A cabinet's filter fan needs a front that sheds splashes, lets air in and opens for changing the mat. Positions are from the cut-out's centre on the wall's face, y up, z outward.

- Hinge: the frame has 7.5 mm pins at y = -116.5, z = 9.5, from x = ±118.8 to ±122.8. The front opens 70° and then rests on the frame. It must come off only when half open.
- Push when open: 30 N at the top edge.
- Frame collar: 223.4 mm square, up to z = 10. Behind the latch its top side steps in to y = 106.5, over a width of 28 mm; a downward push on the front may rest there. Its flange is 240 mm square, up to z = 5; hide it.
- Mat: 221 mm square, front face at z = 3; hold down its edges.
- Latch: 20 mm wide, y = 90 to 118. It grips a bar with its upper face at y = 111.8, z = 11 to 19.2, and a wall at y = 118 that ends at z = 11. Its hook arm, at y = 102.1 to 104.3, swings down about y = 110.3, z = 24.25; stop it at 7°.
- Room: 285 mm square, 30 mm off the wall. V0, up to 50 °C.
- 100,000 a year.

Seventeen slots at 13.3 mm pitch cover the mat, with slats that slope to throw water outward. The mould's halves meet between the slats, so the slots need no slides. ABS V0 suits a visible part in room air, and at 255 mm square it hides the flange.

The hard load comes when it is open. The lower edge acts as a heel 11 mm past the pins, and 30 N on a 244 mm lever gives 30 x 244 / 11 / 2 = 333 N a side. A keel rib about 3 mm thick behind each pillar carries this down to the hinge. The forks are rigid and 4 mm wide, with 7.7 mm slots open below; one slide forms them by drawing downward. They are not strained when fitted.

Walls are about 2 mm, and the pillars are cored from behind. Fourteen fingers reach to z = 1 and press the mat's edges in by 2 mm. One bar in the window anchors the latch and a second stops its arm.

CAD program (build123d, mm):

```python
"""Grille."""

from math import cos, radians, sqrt, tan
from build123d import *

FACE, FRONT = 255, 25
HALF = FACE / 2
WALL = 2
PLAY = 0.2
DRAFT, RIB_DRAFT = 1, 0.6
BOW, SKIRT_Z = 1160, 8  # radius of the face in plan; the grille's rear edge
SLATS, PITCH, FIRST_SLAT, SLAT_DEPTH = 17, 13.3, -109, 8
TIPS = [FIRST_SLAT + k * PITCH for k in range(-1, SLATS)]  # the lowest is the bottom rail's
SLOT_X, RECESS, RAIL_Y = 112, 3.2, 118
RIM_TOP, RIM_FOOT, RIM_Y, RIM_W, RIM_H, LATCH_W = 29, 20, 96.5, 2.4, 1.2, 20
COLLAR_Z = 10
CATCH_Y = 106.5
CATCH_Z = 8
LEDGE_Z = -14
SEAT_Z = -36
MAT_T = 17
FINGERS, FINGER_Z = {105: (1, 6, 9, 12, 17), 35: (1, 17)}, LEDGE_Z + MAT_T - 2  # x: the slats that carry one
LATCH_LIFT = 7
OPENING = 70
LEAF = 1.5
ARM_Y = CATCH_Y - WALL - PLAY
ARM_T = 2.2
LEAF_Y, LEAF_Z = ARM_Y + 6, FRONT - LEAF / 2  # middle of the length that bends
SOCKET_Y, SOCKET_Z, BAR_Z = 111.8, 11, 19.2  # the latch's anchor
STOP_Y = LEAF_Y - (LEAF_Y - ARM_Y + ARM_T) / cos(radians(LATCH_LIFT)) - (LEAF_Z - SOCKET_Z) * tan(radians(LATCH_LIFT))
PIN_D = 7.5
PIN_X = 118.8
PIN_Y = -116.5
PIN_Z = 9.5
FORK_X, FORK_W, FORK_R, FORK_TIP, KEEL_T, KEEL_Z = PIN_X + 0.3, 4, 8.3, 2, 3.2, 0.6
KEEL_X = FORK_X + FORK_W
HEEL_Y = PIN_Y - 4.5
HEEL_Z = 13.6
ON_FLOOR = (Align.CENTER, Align.CENTER, Align.MIN)
FROM_FOOT = (Align.CENTER, Align.MIN)


def level(z):
    return Plane.XY.offset(z)


def lean(height, angle=DRAFT):
    return height * tan(radians(angle))


def face_z(x):
    return FRONT - BOW + sqrt(BOW**2 - x**2)


def bowed(section, x0, x1, taper=DRAFT):
    """A section of the grille, swept along the bow from x0 to x1, with drafted ends."""
    axis = Axis((0, 0, FRONT - BOW), (0, 1, 0))
    with BuildPart() as swept:
        revolve(section.rotate(axis, -7).faces(), axis, 14)
        with BuildSketch():
            with Locations(((x0 + x1) / 2, 0)):
                Rectangle(x1 - x0 + 2 * lean(SKIRT_Z, taper), 2 * FACE)
        extrude(amount=30, taper=taper, mode=Mode.INTERSECT)
    return swept.part


def fin(section, x, thickness, taper=RIB_DRAFT):
    """A rib with this side view, at x, drafted from the front toward the rear."""
    with BuildPart() as rib:
        extrude(section, FACE, both=True)
        with BuildSketch(level(FRONT)):
            with Locations((x, 0)):
                Rectangle(thickness, 2 * FACE)
        extrude(amount=SEAT_Z - FRONT, taper=taper, mode=Mode.INTERSECT)
    return rib.part


def rail_section(foot):
    """The top rail's rounded brow, carried down to y = foot."""
    crown = (HALF - 0.2, FRONT - 6.2)
    with BuildSketch(Plane.YZ) as section:
        with BuildLine():
            ThreePointArc((RAIL_Y + 1.7, FRONT), (RAIL_Y + 6.6, FRONT - 2.7), crown)
            Polyline(crown, (HALF, SKIRT_Z), (foot - 2, SKIRT_Z), (foot, FRONT), (RAIL_Y + 1.7, FRONT))
        make_face()
    return section.sketch


def louvre_room():
    """The hollow behind the slats, which breaks through between them as the slots."""
    back, web = FRONT - SLAT_DEPTH, FRONT - RECESS - WALL
    with BuildSketch(Plane.YZ) as section:
        with BuildLine():
            for y in TIPS[:-1]:
                ThreePointArc((y - 0.9, FRONT - 1.8), (y + 5.3, FRONT - 4.7), (y + 8.2, back))
                Polyline((y + 8.2, back), (y + 10.6, back), (y + PITCH - 0.9, FRONT - 1.8))
            Polyline((TIPS[-1] - 0.9, FRONT - 1.8), (TIPS[-1] + 1, FRONT - 2.2), (TIPS[-1] + 5.5, web), (RAIL_Y + 3, web),
                     (RAIL_Y + 4, 0), (WALL - HALF - 0.2, 0), (WALL - HALF + 0.2, FRONT - 1.8), (TIPS[0] - 0.9, FRONT - 1.8))
        make_face()
    return bowed(section.sketch, -SLOT_X, SLOT_X)


def shield(inset):
    """Outline of the trapezoid round the latch."""
    with BuildSketch() as outline:
        with BuildLine():
            foot, top = (RIM_FOOT - 0.75 * inset, RIM_Y + inset), (RIM_TOP - inset, HALF + 1)
            Polyline(foot, top, (-top[0], top[1]), (-foot[0], foot[1]))
            ThreePointArc(foot, (0, foot[1] - 1.5), (-foot[0], foot[1]))
        make_face()
        fillet(outline.vertices().group_by(Axis.Y)[0], 7 - inset)
    return outline.sketch


def latch_surround():
    """Raised rim, and inside it a field with a blind pocket on each side of the latch."""
    with BuildPart() as rim:
        with BuildSketch(level(FRONT - SLAT_DEPTH + 0.5)):
            add(shield(0))
        extrude(amount=12, taper=DRAFT)
        with BuildSketch(level(FRONT - RECESS - 1)):
            add(shield(RIM_W))
        extrude(amount=8, both=True, taper=-DRAFT, mode=Mode.SUBTRACT)
        add(bowed(Pos(0, -0.1, RIM_H) * rail_section(90), -40, 40), mode=Mode.INTERSECT)
        crest = [edge for face in faces() if face.normal_at().Z > 0.5 for edge in face.edges() if edge.length > 1.2 * RIM_W]
        fillet(crest, 0.9)
    with BuildPart() as field:
        with BuildSketch(level(FRONT - RECESS - WALL - 0.4)):
            add(shield(RIM_W / 2))
        extrude(amount=8)
        split(bisect_by=Plane.XZ.offset(-RAIL_Y - 1))
        add(bowed(rail_section(90), -40, 40), mode=Mode.INTERSECT)
        with BuildSketch(level(FRONT)):
            Polygon((12.2, 100.3), (17.2, 100.3), (22.3, RAIL_Y + 0.2), (12.2, RAIL_Y + 0.2), align=None)
            fillet(vertices(), 1)
            mirror(about=Plane.YZ)
        extrude(amount=-RECESS - 0.4, taper=3, mode=Mode.SUBTRACT)
        # the top slat runs through the pockets, and stays hollow behind
        with BuildSketch(level(FRONT - RECESS - 0.4)):
            with Locations((0, TIPS[-1] + 0.4)):
                Rectangle(2 * RIM_FOOT, 1.4)
        extrude(amount=2.5, taper=DRAFT)
        with Locations((0, TIPS[-1] + 1.1)):
            Box(FACE, 5, FRONT - RECESS - 0.4, align=(Align.CENTER, Align.MIN, Align.MIN), mode=Mode.SUBTRACT)
        add(rim)
    return field.part


def latch_window():
    with BuildPart() as window:
        with BuildSketch(level(SOCKET_Z)):
            with Locations((0, TIPS[-3] + 11)):
                Rectangle(LATCH_W + 2 * PLAY, RAIL_Y - TIPS[-3] - 11, align=FROM_FOOT)
            fillet(vertices().group_by(Axis.Y)[-1], 2)
        extrude(amount=FRONT, taper=-RIB_DRAFT)
    return window.part


def fork_slots():
    with BuildPart() as slots:
        with BuildSketch(Plane.YZ.offset(KEEL_X)):
            SlotCenterPoint((-HALF - PIN_D, PIN_Z), (PIN_Y, PIN_Z), PIN_D + PLAY)
        extrude(amount=PIN_X - KEEL_X)
        mirror(about=Plane.YZ)
    return slots.part


with BuildSketch(Plane.YZ) as teeth:
    with BuildLine():
        for y in TIPS:
            ThreePointArc((y + 0.8, FRONT), (y + 6.9, FRONT - 3.6), (y + 10.9, FRONT - 10))
        for y in TIPS[:-1]:
            Polyline((y + 10.9, FRONT - 10), (y + PITCH, FRONT), (y + PITCH + 0.8, FRONT))
        Polyline((TIPS[-1] + 10.9, FRONT - 10), (TIPS[-1] + 10.9, SKIRT_Z), (2.5 - HALF, SKIRT_Z), (-HALF, PIN_Z),
                 (lean(FRONT - PIN_Z, RIB_DRAFT) - HALF, FRONT), (TIPS[0] + 0.8, FRONT))
    make_face()
with BuildSketch(Plane.YZ) as rail_core:
    Polygon((RAIL_Y + 1.2, 0), (HALF - WALL + 0.1, 0), (HALF - WALL - 0.2, FRONT - 6.8), (RAIL_Y + 5, FRONT - 3.8), (RAIL_Y + 1.8, FRONT - 2.2), align=None)
with BuildSketch(Plane.YZ) as tooth_cores:
    with Locations([(y, FRONT) for y in TIPS]):
        Polygon((1.3, -9), (6.6, -9), (6.4, -5.8), (4.2, -3.7), (1.6, -2.4), align=None)
    with Locations((WALL - HALF, FRONT)):
        Polygon((2.4, -9), (7, -9), (7, -3.2), (6.2, -2.4), (2.6, -2.2), align=None)
with BuildSketch() as plan:  # the recessed face, rounded off toward the sides
    with BuildLine():
        crown = ThreePointArc((-119, face_z(119) - RECESS), (0, FRONT - RECESS), (119, face_z(119) - RECESS))
        ends = [TangentArc(crown @ t, (s * (HALF + 0.5), 13), tangent=(crown % t) * s) for t, s in ((0, -1), (1, 1))]
        Polyline(ends[0] @ 1, (-HALF - 0.5, SKIRT_Z), (HALF + 0.5, SKIRT_Z), ends[1] @ 1)
    make_face()
with BuildPart() as pillar_core:
    with BuildSketch():
        with Locations(((SLOT_X + HALF) / 2, -2.5), (-(SLOT_X + HALF) / 2, -2.5)):
            Rectangle(HALF - SLOT_X - 2 * WALL + 0.4, FACE - 2 * WALL - 5)
    extrude(amount=FRONT, taper=DRAFT)
    with BuildSketch(Plane.XZ):
        with Locations((0, -WALL)):
            add(plan)
    extrude(amount=FACE, both=True, mode=Mode.INTERSECT)

with BuildPart() as grille:
    # side pillars, and the blind groove under the top rail
    with BuildSketch(Plane.XZ.offset(-RAIL_Y - 1)):
        add(plan)
    extrude(amount=RAIL_Y - TIPS[0])
    with BuildSketch(Plane.XZ.offset(-TIPS[-1] - 1)):
        Polygon((0, 0), (SLOT_X, 0), (SLOT_X + 0.3, 14.6), (SLOT_X + 6, 16.8), (SLOT_X + 6, FRONT), (0, FRONT), align=None)
        mirror(about=Plane.YZ)
    extrude(amount=FACE, mode=Mode.SUBTRACT)
    # slats and rails
    add([bowed(section, -HALF - 2, HALF + 2) for section in (teeth.sketch, rail_section(RAIL_Y))])
    with BuildSketch(level(SKIRT_Z)):
        Rectangle(FACE, 2 * FACE)
    extrude(amount=FRONT, taper=DRAFT, mode=Mode.INTERSECT)
    # cored from behind
    add(louvre_room(), mode=Mode.SUBTRACT)
    add(pillar_core, mode=Mode.SUBTRACT)
    cores = bowed(tooth_cores.sketch, SLOT_X + WALL + 0.3, KEEL_X - 0.2)
    add([cores, cores.mirror(Plane.YZ)], mode=Mode.SUBTRACT)
    with Locations((0, -HALF)):  # clears the frame's collar
        Box(2 * (SLOT_X + WALL + 1), 2 * (HALF + RAIL_Y + 3), COLLAR_Z + 0.3, align=ON_FLOOR, mode=Mode.SUBTRACT)
    # centre rib, with a gusset under each slat
    with BuildSketch(Plane.YZ, mode=Mode.PRIVATE) as rib:
        front = [(y + up, FRONT - back) for y in TIPS[:-2] for up, back in ((-2.2, 6.5), (-1, 1.7), (1, 1.2), (6.5, 4.6), (8.4, 6.5))]
        rear = FRONT - SLAT_DEPTH - 0.5
        Polygon((1 - HALF, FRONT - 1.2), (1 - HALF, rear), (front[-1][0] + 1.5, rear), *front[:1:-1], align=None)
    add(fin(rib.sketch, 0, 1.8))
    # latch surround, window and cheeks; the cheeks' noses take a downward push on the frame's collar
    with BuildSketch(level(FRONT - RECESS - WALL - 0.4)):
        add(shield(RIM_W / 2))
        Rectangle(FACE, 2 * RAIL_Y, mode=Mode.INTERSECT)
    extrude(amount=-6, mode=Mode.SUBTRACT)
    add(latch_surround())
    add(bowed(rail_core.sketch, WALL - HALF + 0.3, HALF - WALL - 0.3), mode=Mode.SUBTRACT)
    with BuildSketch(level(FRONT - WALL)):
        with Locations((0, RAIL_Y + 0.3)):
            Rectangle(LATCH_W + 2 * WALL, 3.6)
    extrude(amount=SOCKET_Z - FRONT + WALL, taper=RIB_DRAFT)
    with BuildSketch(Plane.YZ, mode=Mode.PRIVATE) as cheek:
        Polygon((TIPS[-3] + 7, rear), (TIPS[-2] + 4, rear), (RIM_Y + 1, COLLAR_Z), (CATCH_Y + 0.3, COLLAR_Z), (CATCH_Y + 0.4, CATCH_Z),
                (CATCH_Y + 1.5, CATCH_Z - 1.5), (SOCKET_Y, CATCH_Z - 1.5), (RAIL_Y + 1.9, COLLAR_Z), (RAIL_Y + 2.1, FRONT - 1.5),
                (TIPS[-2] - 1, FRONT - 1.5), (TIPS[-2] - 2, FRONT - 6), (TIPS[-3] + 8, FRONT - 6), (TIPS[-3] + 5.5, FRONT - 4), align=None)
    add([fin(cheek.sketch, s * (LATCH_W / 2 + PLAY + WALL / 2), WALL + 0.2) for s in (1, -1)])
    add(latch_window(), mode=Mode.SUBTRACT)
    # one bar carries the latch's anchor, the other stops its arm
    for y, top in ((SOCKET_Y, BAR_Z), (STOP_Y, SOCKET_Z + 4.5)):
        with BuildSketch(level(SOCKET_Z)):
            with Locations((0, y - WALL)):
                Rectangle(LATCH_W + WALL, WALL, align=FROM_FOOT)
        extrude(amount=top - SOCKET_Z, taper=RIB_DRAFT)
    # fingers that press the mat's edges on the ledge
    for x, slats in FINGERS.items():
        with BuildSketch(Plane.YZ, mode=Mode.PRIVATE) as fingers:
            with Locations([(TIPS[k], 0) for k in slats]):
                Polygon((3.2, FINGER_Z), (5.3, FINGER_Z), (5.7, face_z(x) - 4), (2, face_z(x) - 2), align=None)
        add([fin(fingers.sketch, s * x, 1.7) for s in (1, -1)])
    # a keel behind each pillar carries a push on the open grille down to the hinge
    with BuildSketch(Plane.YZ, mode=Mode.PRIVATE) as keel:
        Polygon((1 - HALF, 13.2), (1 - HALF, PIN_Z), (PIN_Y - 6, 3), (PIN_Y, KEEL_Z), (TIPS[2], KEEL_Z), (TIPS[-4], SKIRT_Z - 0.5), (TIPS[-3], 13.2), align=None)
    # hinge forks: stiff hooks that reach down behind the pins, and slide off them only with the grille half open
    with BuildSketch(Plane.YZ, mode=Mode.PRIVATE) as fork:
        with Locations((PIN_Y, PIN_Z)):
            Circle(FORK_R)
            Polygon((-FORK_TIP, -9), (9, -9), (9, 0), (-FORK_TIP, 0), align=None, mode=Mode.INTERSECT)
            Polygon((-7.5, 0), (FORK_R, 0), (FORK_R + 0.1, 4.8), (1, 4.8), (-3.4, 7.5), (-7.5, 7.5), align=None)
    ribs = [(keel.sketch, KEEL_X + KEEL_T / 2 - 0.3, KEEL_T), (fork.sketch, FORK_X + FORK_W / 2 + 0.5, FORK_W + 1.2)]
    add([fin(section, s * x, thickness) for section, x, thickness in ribs for s in (1, -1)])
    add(fork_slots(), mode=Mode.SUBTRACT)
    with Locations((0, -HALF)):  # open below: it drains, and its edge is the heel that stops the swing
        Box(2 * KEEL_X, 2 * (HALF + HEEL_Y), HEEL_Z, align=ON_FLOOR, mode=Mode.SUBTRACT)
    with BuildSketch(Plane.YZ):  # the lower rear corners are bevelled, and clear the cabinet when the grille is open
        Polygon((-HALF, HEEL_Z), (-HALF, 0), (lean(HEEL_Z, 90 - OPENING) - HALF, 0), align=None)
    extrude(amount=FACE, both=True, mode=Mode.SUBTRACT)

result = grille.part
```
